We need the dark trim that frames the start button on a floor robot's top and guides the button as it moves.

Take the deck's upper face as zero and the button's centre as the middle; all outlines are ovals with round ends. The deck is 3.5 mm thick and has a hole of 54 x 22 mm. The lid over it has a hole of 58.4 x 26.4, and its top lies at +4.5. The button measures 51.1 x 19.1 at the deck's underside, narrows by 0.2 toward its top at +4.3, and travels about half a millimetre. A flange of 55.6 x 23.6 under the deck keeps it from coming out.

Fingers press here with a few newtons, and household dust and damp cloths reach it. Make 30,000 a year.

The rim has to fill the lid's hole, find its own place in the deck and leave the button free. It is moulded in PC, which stands up to fingers and cloths, and is glued down.

The upper ring is 58 x 26 mm, 0.2 mm clear of the lid all round, and ends flush with the lid's top. It rests on the deck with a shoulder about 2 mm wide, which takes the finger's force and the glue. Below the shoulder a spigot of 53.9 x 21.9 drops 3.5 mm into the deck's hole with 0.05 mm of play a side, so no jig is needed.

The opening is 51.6 x 19.6 at the bottom and tapers with the button, so the gap stays near 0.25 mm over the whole height. The spigot's wall is thin, 1.15 mm, but the deck backs it. A 0.4 mm chamfer breaks the top edges. The mould parts at the shoulder, where the lid hides the line.

CAD program (CadQuery, mm):

```python
"""Button rim. Heights count from the floor under the robot: the deck's upper face, the brief's zero, is at z = 81.5."""

import cadquery as cq

WALL = 3.5  # thickness of the deck
DRAFT = 0.6  # degrees, on every wall along the pull
BODY_H = 86
DECK_Z = 78
DECK_TOP = DECK_Z + WALL
BUTTON_L = 58
BUTTON_W = 26
BUTTON_RIM = 3.3


def drafted(length, width, z0, z1, draft=DRAFT):
    """An extrusion that has the sketch's size at z0 and narrows toward z1."""
    return (
        cq.Workplane("XY", origin=(0, 0, z0))
        .workplane(invert=z1 < z0)
        .slot2D(length, width)
        .extrude(abs(z1 - z0), taper=draft)
    )


rim = (
    drafted(BUTTON_L, BUTTON_W, DECK_TOP, BODY_H)
    .union(drafted(BUTTON_L - 4.1, BUTTON_W - 4.1, DECK_TOP, DECK_Z))
    .cut(drafted(BUTTON_L - 2 * BUTTON_RIM + 0.2, BUTTON_W - 2 * BUTTON_RIM + 0.2, DECK_Z, BODY_H))
    .faces(">Z")
    .edges()
    .chamfer(0.4)
)

result = rim
```
